This sleeve is the part of a soil-testing cone that feels the soil's drag. It floats on two seals and passes the drag to a load cell inside.

Positions along the cone from the filter's rear face:

- Outside: 15.96 mm across, 3,000 mm² of surface. The space between filter and cone body is 60.4 mm; the sleeve must touch neither.
- Front seal at 8 mm, on a 13.4 mm collar that ends at 17 mm and goes in after the sleeve. Rear seal at 54 mm, on a 13.4 mm body. Both O-rings suit a 13.5 mm bore.
- Load cell: 11.9 mm across from 17 to 22 mm, then thinner. At 33 mm a shoulder of 13.4 mm faces forwards and takes the drag, up to 3 kN.
- Water at 30 MPa outside, air inside. The water's pressure must not read as drag.
- Sand wear.
- Six a year.

Pressure decides the bores. Both ends seal on 13.5 mm, so the water presses on 57 mm² at each end and the two forces cancel.

The drag still has to reach the load cell's shoulder. An inner land, 12 mm in bore, runs from 18 to 33 mm and bears on it with its rear face. It clears the 11.9 mm part of the cell by 0.05 mm all round, so the sleeve slides on from the front. The face has about 16 mm², and 3 kN presses on it with 184 MPa.

A length of 59.8 mm gives the 3,000 mm² and leaves 0.3 mm at either end.

Outside the land the wall is 1.23 mm. At 30 MPa its inner skin is squeezed to about 210 MPa. I turn the sleeve from stainless 420 and harden it, for that stress and for the sand.

The part in build123d (millimetres):

```python
"""Friction sleeve. z runs backwards from the cone's point; the filter's rear face is at z = 19."""

from build123d import *

CONE_D = 15.96
TIP_L = 16
FILTER_L = 3
FRICTION_L = 59.8
CELL_FROM = TIP_L + FILTER_L
CELL_STEP = 52
SLEEVE_BORE = 13.5
SLEEVE_LAND = 12
NOSE_END = 36


def section(*corners):
    """Half the section of a turned piece through (r, z) or (r, z, chamfer)."""
    points = []
    for before, c, after in zip(corners[-1:] + corners[:-1], corners, corners[1:] + corners[:1]):
        here = Vector(*c[:2])
        points += [here + (Vector(*other[:2]) - here).normalized() * c[2] for other in (before, after)] if len(c) > 2 else [here]
    with BuildSketch(Plane.XZ) as half:
        Polygon(*[(p.X, p.Y) for p in points], align=None)
    return half.sketch


SLEEVE_TO = CELL_FROM + 0.3 + FRICTION_L

low, bore, land = SLEEVE_TO - FRICTION_L, SLEEVE_BORE / 2, SLEEVE_LAND / 2
with BuildPart() as sleeve:
    revolve(section((bore, low, 0.4), (CONE_D / 2, low), (CONE_D / 2, SLEEVE_TO), (bore, SLEEVE_TO, 0.4), (bore, CELL_STEP), (land, CELL_STEP, 0.3), (land, NOSE_END + 1, 0.3), (bore, NOSE_END + 1)), Axis.Z)

result = sleeve.part
```
